Camera turrets of up to 4.6 kg hang under a drone's belly from this part. It fixes to the lower ends of four posts, 12 mm across and tapped M5, which stand at the corners of a rectangle 90 mm wide and 100 mm long. The turret comes up against its flat underside with four M4 screws on a 60 mm square about the same centre. Nothing may stand proud of that underside, and crews change turrets in the field. A 4 g gust with a factor of 1.5 makes the pull 270 N. It is out in the rain, and every gram counts; yearly need, 40.

Since the load only has to travel from four inner screws to four outer ones, I keep metal on those paths and drop the rest. A ring, 100 mm outside and 68 mm inside, holds the M4 threads. Four arms 18 mm wide run on to the posts.

The sheet is 4 mm 6061-T6, cut by laser and anodised against rain. Each arm carries 270/4 = 68 N over the 25 mm from turret screw to post, or 1.7 N m. On an 18 × 4 mm section that is 35 MPa.

The thickness also suits the fasteners. It gives an M4 thread one diameter of length, and it takes the 3.1 mm head of a countersunk M5 screw, so the underside stays flat. Threads in the plate itself mean that a crew handles no loose nuts.

CAD program (OpenSCAD, mm):

```openscad
// Payload plate. A flush face with four M4 threads on a 60 square, screwed from below. A turret up to 190 high clears the ground by 38.

$fn = 192;

HANDS = [-1, 1];  // left, right
CLEAR = 5.5;  // M5 clearance hole
POST_PITCH = [90, 100];
PAYLOAD_PITCH = 60;
PAYLOAD_T = 4;
HEAD = 11.2;  // ISO10642 M5 head diameter
eps = 0.01;

function corners(pitch) = [for (i = HANDS, j = HANDS) [i * pitch[0] / 2, j * pitch[1] / 2]];

module outline() {
    difference() {
        union() {
            circle(PAYLOAD_PITCH - 10);
            for (hand = HANDS)
                hull()
                    for (end = HANDS)
                        translate([end * POST_PITCH[0] / 2, end * hand * POST_PITCH[1] / 2])
                            circle(d = 18);
        }
        circle(PAYLOAD_PITCH / 2 + 4);
    }
}

// 90 degree countersink, opening at z = 0
module countersunk_hole() {
    translate([0, 0, -eps]) {
        cylinder(h = PAYLOAD_T + 2 * eps, d = CLEAR);
        cylinder(h = HEAD / 2 + eps, r1 = HEAD / 2 + eps, r2 = 0);
    }
}

difference() {
    linear_extrude(PAYLOAD_T)
        outline();
    for (p = corners([PAYLOAD_PITCH, PAYLOAD_PITCH]))
        translate([p[0], p[1], -eps])
            cylinder(h = PAYLOAD_T + 2 * eps, d = 4);
    for (p = corners(POST_PITCH))
        translate(p)
            countersunk_hole();
}
```
